Two pins let a clamp's pad plate sink 2 mm and keep it from falling off. 12,000 are needed a year. Zero is the flat seat at the back of the pin's bush.

- Bush: 4 mm bore, PTFE-lined, from 0 to 9 mm. It runs dry.
- Plate: 2 mm thick, with a plain M2.5 thread and no countersink. Its back face must rest at 11 mm and seat squarely.
- Ahead of the plate there is a pocket 3.2 mm wide and 0.6 mm deep.
- Behind the seat: a round recess, 9.2 mm wide and 1.5 mm deep. At rest nothing may stand out of it. With the plate pressed back, the pin moves 2 mm out, and the fitter tightens it then with a 1/4 inch spanner.
- Worst load: 9.5 N rearward on the sinking plate, 25 mm from the pins' middle, shared by both.

A headed, shouldered pin with a short thread suits cold heading: at 12,000 a year it avoids turning a hexagon bar down to 3.9 mm. The steel is C10C, nickel-plated.

The hexagon is 6.35 mm across flats and 1.5 mm thick. It fills the recess's depth at rest and serves as the forward stop. The shank is 3.9 mm, which leaves 0.1 mm of play in the bush, and 11 mm long, which sets the plate's rest position.

A rolled thread can't run right up to a shoulder, and the plate has no countersink to hide the run-out. A 1.9 mm undercut, 0.5 mm long, lets the shoulder seat flat. The end is 2.5 mm long in all: 1.5 mm of thread engages and 0.5 mm stands out in front, inside the pocket.

At the undercut each pin takes 9.5 × 25 / 2 = 119 N·mm. That would be 119 / 0.67 = 177 MPa in bending without the seated shoulder, which relieves it.

The part in OpenSCAD (millimetres):

```openscad
// Pad pin.

$fn = 96;

M2_5 = 2.5;
LEAD_IN = 0.3;
ROD_END_AT = 39.8;
SHEET_T = 1.5;
HEAD_AT = ROD_END_AT + SHEET_T;
PIN_HEAD_H = 1.5;
BUSH_BORE = 4;
PLATE_AT = 53.8;
PIN_AF = 6.35;
PIN_D = BUSH_BORE - 0.1;
PIN_THREAD_L = 2.5;
PIN_NECK_D = 1.9;  // an undercut below the plate's 2.05 crests, so that the shoulder seats
PIN_NECK_W = 0.5;
PIN_L = PLATE_AT - HEAD_AT - PIN_HEAD_H;
eps = 0.01;

module head() {
    translate([0, 0, -PIN_HEAD_H])
        cylinder(h = PIN_HEAD_H, d = PIN_AF / cos(30), $fn = 6);
}

module shank() {
    rotate_extrude()
        polygon([
            [0, -eps],
            [PIN_D / 2, -eps],
            [PIN_D / 2, PIN_L],
            [PIN_NECK_D / 2, PIN_L],
            [PIN_NECK_D / 2, PIN_L + PIN_NECK_W],
            [M2_5 / 2, PIN_L + PIN_NECK_W],
            [M2_5 / 2, PIN_L + PIN_THREAD_L - LEAD_IN],
            [M2_5 / 2 - LEAD_IN, PIN_L + PIN_THREAD_L],
            [0, PIN_L + PIN_THREAD_L]
        ]);
}

union() {
    head();
    shank();
}
```
